This part grips a plastic air tube in a push-in port and lets it go when a button is pressed. Datum: the underside of its rim, z = 0.

- Tube: polyurethane, 5.9 to 6.1 mm, entering from above. Going in it must pass easily; it must then hold against an 80 N pull.
- Pocket: 10.5 mm in diameter.
- Support below: a land from 9.6 to 10.3 mm diameter, then a cone falling inward at 23 degrees to 8 mm diameter. Inside it a well for the opening tips, at least 7.4 mm wide down to z = -1.6, narrows to a 6.4 mm bore at z = -2.
- Collar above: its end at z = 0.4, from 9.1 mm diameter (8.7 in half of the ports) to 10.2 mm.
- Release: a sleeve nose, 6.2 to 6.9 mm in diameter, comes down 1 mm from z = 0.3 with at most 15 N. The grip must open past 6.1 mm and then return the sleeve.
- 80,000 a year, for 0 to 60 °C.

Gripping and returning the sleeve both call for a spring, so the part is stamped from hard 301 stainless strip, 0.2 mm thick.

Eighteen teeth share the pull, 80 / 18 = 4.4 N each. Their tips are bent down by 55 degrees to a 5.6 mm bore: an entering tube swings them open, and a pull drives their edges in.

To open, the whole ring rolls about its rim, and a plain closed rim would yield. So a 0.35 mm slot runs in from the outside through each tooth. The ring becomes an endless zigzag of 0.35 mm legs joined by 0.4 mm rim pieces, with rounded notches between the teeth.

The teeth are 1.05 mm wide, but at the bore their pitch is only π × 5.6 / 18 = 0.98 mm. The tips therefore narrow to 0.6 mm, or they would overlap.

Stress at the notches is close to the limit, so the first rings must be cycled and their bore gauged.

The model, in CadQuery:

```python
"""Claw ring. A zigzag of spring strip that rolls about its rim. Origin: middle of the rim's underside."""

from math import cos, hypot, radians, sin
import cadquery as cq

CLAW_T, CLAW_D, CLAW_BORE = 0.2, 10.4, 5.6
TEETH, TOOTH_W, SLOT_W = 18, 1.05, 0.35         # each tooth is a hairpin round a slot
RIM_W, NOTCH_R = 0.4, 0.25
SLOT_END, KNEE = 3.87, 3.85                     # radii where the slots end, and where the tips bend and begin to narrow
TIP_W, TIP_ANGLE, KNEE_R = 0.6, 55, 0.8
TIP_L = (KNEE - (KNEE_R + CLAW_T) * sin(radians(TIP_ANGLE)) - CLAW_BORE / 2) / cos(radians(TIP_ANGLE))


def claw_tip():
    """Points along -x from the knee, and is bent down so that a pull on the tube wedges it in."""
    lean = radians(TIP_ANGLE / 2)

    def on_knee(radius, angle):
        return KNEE - radius * sin(angle), radius * cos(angle) - KNEE_R

    outer = KNEE_R + CLAW_T
    tip = (
        cq.Workplane("XZ")
        .moveTo(KNEE, CLAW_T)
        .threePointArc(on_knee(outer, lean), on_knee(outer, 2 * lean))
        .polarLine(TIP_L, 180 + TIP_ANGLE)
        .polarLine(CLAW_T, TIP_ANGLE - 90)
        .lineTo(*on_knee(KNEE_R, 2 * lean))
        .threePointArc(on_knee(KNEE_R, lean), (KNEE, 0))
        .close()
        .extrude(TOOTH_W / 2, both=True)
    )
    # the taper, which keeps the gaps between the tips parallel
    reach = outer * 2 * sin(lean) + TIP_L * cos(lean)
    taper = (
        cq.Workplane(cq.Plane((KNEE, 0, CLAW_T), (-cos(lean), 0, -sin(lean)), (-sin(lean), 0, cos(lean))))
        .polyline([(0, -TOOTH_W / 2), (2 * reach, TOOTH_W / 2 - TIP_W), (2 * reach, TIP_W - TOOTH_W / 2), (0, TOOTH_W / 2)])
        .close()
        .extrude(reach, both=True)
    )
    return tip.intersect(taper)


r, tip = CLAW_D / 2, claw_tip()
tooth_end = r - RIM_W / 2
ring = (
    cq.Workplane("XY")
    .circle(r)
    .circle(r - RIM_W)
    .extrude(CLAW_T)
    .polarArray((KNEE + tooth_end) / 2, 0, 360, TEETH)
    .rect(tooth_end - KNEE, TOOTH_W)
    .extrude(CLAW_T)
    .edges("|Z")
    .filter(lambda e: abs(hypot(e.Center().x, e.Center().y) - (r - RIM_W)) < 1e-4)
    .fillet(NOTCH_R)
    .polarArray(r, 0, 360, TEETH)
    .slot2D(2 * (r - SLOT_END), SLOT_W)
    .cutBlind(CLAW_T)
)
tips = cq.Workplane("XY").polarArray(0, 0, 360, TEETH).eachpoint(lambda loc: tip.val().moved(loc))

result = ring.union(tips)
```
